- Insulates one 24 kV, 630 A cable connection through an SF6 tank's wall. 125 kV impulse.
- Datum: the wall's outer face, hole 54 mm; plus is outward.
- Holds a 25 mm copper stem from −60 to +192; a link laps its inner end. Round it lies a brass screen, 42/43 mm, from −25 to +96, with an 8 mm terminal upward at +24.
- Cable end: EN 50181 type C cone, 56 to 46 mm over 90 mm, on a 70 mm collar. The connector's cuff needs 15 mm of collar.
- Sensors with 70 mm windows, or transformers with 72 mm, sit between +33 and +87. No field may reach them.
- Sealed by an O-ring 62 × 4. A clamp plate with 73 mm holes stops 11.6 mm off the wall.
- Neighbours at 90 mm pitch; 50 kA peak pushes them with 0.2 × 50² / 90 ≈ 5.6 N/mm.
- 10,800 a year.

Stem, screen and terminal must sit in solid insulation without voids, so epoxy is gelled round them under pressure. That also forms the cone and the seal's groove.

The collar runs to 102 mm: transformers end at 87, and the cuff needs 15. Collar and flange get a conductive coat, earthed by the clamp plate, so the sensors sit in no field. Cone, groove and a ring round the terminal stay bare.

Between stem and screen are 8.5 mm of resin. At impulse the stem's surface sees 125 / (12.5 × ln(21 / 12.5)) ≈ 19 kV/mm, which a type test must confirm.

The flange is 84 mm across, to clear its neighbour at 90, and 12 mm thick, so the plate presses it by 0.4 mm. The groove, 3.1 mm deep, squeezes the O-ring by 22%.

Inside the tank a tapered tail ends at −54. It leaves 6 mm of stem free for the link and about 57 mm of surface between stem and wall.

At a fault, 5.6 × 180² / 2 ≈ 91 N m bends the collar, about 3 MPa.

The part in FreeCAD (millimetres):

```python
"""Cable bushing. EN 50181 outer cone, type C: 46 to 56 across, 90 long, on a collar of 70. Collar and flange have a conductive coat, earthed by the clamp plate, so no field reaches the sensors. Its z counts outward from the wall's outer face; y points up, as the terminal does."""

import FreeCAD as App
import Part
from FreeCAD import Vector

BUSHING_FLANGE = 12
CONE_FOOT, CONE_LONG, SCREEN_TAP = 102, 90, 24  # 15 of the collar stay free for the connector's cuff


def turned(profile):
    """Revolves (radius, z) points about z."""
    points = [Vector(r, 0, z) for r, z in profile]
    face = Part.Face(Part.makePolygon(points + points[:1]))
    return face.revolve(Vector(0, 0, 0), Vector(0, 0, 1), 360)


def round_rim(shape, r, z, radius):
    """Rounds the circular edge of radius r at height z."""
    edges = [
        e for e in shape.Edges
        if isinstance(e.Curve, Part.Circle)
        and abs(e.Curve.Radius - r) < 1e-4
        and abs(e.Curve.Center.z - z) < 1e-4
    ]
    return shape.makeFillet(radius, edges)


SEAL_GROOVE = [(29.8, 0), (29.8, 3.1), (35, 3.1), (35, 0)]  # for an O-ring 62 x 4
STEM_D = 25
SCREEN = (43, 42, -25, CONE_FOOT - 6)

tip, r = CONE_FOOT + CONE_LONG, STEM_D / 2
bushing = turned([(r, -54), (18, -54), (26, -14), (26.5, 0), *SEAL_GROOVE, (42, 0), (42, BUSHING_FLANGE), (35, BUSHING_FLANGE), (35, CONE_FOOT), (28, CONE_FOOT), (23, tip), (r, tip)])
bushing = round_rim(bushing, 18, -54, 2)
bushing = round_rim(bushing, 23, tip, 1)

screen = turned([(SCREEN[1] / 2, SCREEN[2]), (SCREEN[0] / 2, SCREEN[2]), (SCREEN[0] / 2, SCREEN[3]), (SCREEN[1] / 2, SCREEN[3])])
bushing = bushing.cut(screen)

# The tap hole starts outside the collar and its flat end lies within the screen's gap
tap_end = SCREEN[1] / 2 + 0.06
tap = Part.makeCylinder(8 / 2, 36 - tap_end, Vector(0, 36, SCREEN_TAP), Vector(0, -1, 0))
bushing = bushing.cut(tap)

result = bushing
Part.show(result)
```
